Design the plate that joins a bent steel stay to what it holds. One shape serves at both ends of the stay: on a 6 mm frame plate, and on top of a 2.3 mm plastic mudguard.

Datum: the plate's centre.
- Two steel rods, 8 mm thick, lie along its face, parallel, 22 mm to each side of the centre.
- Two M5 screws stand on the centre line between the rods, 12 mm to each side of the centre. Nuts and heads are up to 9.5 mm across.
- At one end, a cross rod begins 27 mm from the centre, so the plate has to stop short of it.
- The stay brings up to 22 N m to the screws, which tends to lift one of them.

Splash and chlorine mist. Yearly quantity 160.

The rods are steel, so a weldable S355 plate, laser-cut from 3 mm sheet, suits them. It stays flat, with no bend to set up. Bare S355 would rust in the splash and chlorine mist, so plates and rods are painted together once they are welded.

The length of 50 mm gives each rod a long weld and stops 2 mm short of the cross rod. The width of 56 mm reaches 2 mm past the rods' outer sides at 26 mm.

The two 5.5 mm holes are 24 mm apart. If one screw takes the whole moment about the other, it sees 22 / 0.024 = 920 N, which is light for M5. Corners are rounded to 4 mm, and the piece is small enough to tumble, so no edge needs dressing by hand. Since the plate is symmetrical, it can be welded on either face up and either end first.

The part in CadQuery (millimetres):

```python
"""Stay plate."""

import cadquery as cq

CLEAR = {3: 3.4, 4: 4.5, 5: 5.5, 6: 6.6, 10: 11}
STAY_PLATE, STAY_PLATE_T, STAY_HOLES = (50, 56), 3, (-12, 12)

plate = (
    cq.Workplane("XY")
    .rect(*STAY_PLATE)
    .extrude(STAY_PLATE_T)
    .edges("|Z")
    .fillet(4)
    .faces(">Z")
    .workplane(origin=(0, 0, STAY_PLATE_T))
    .pushPoints([(x, 0) for x in STAY_HOLES])
    .hole(CLEAR[5])
)

result = plate
```
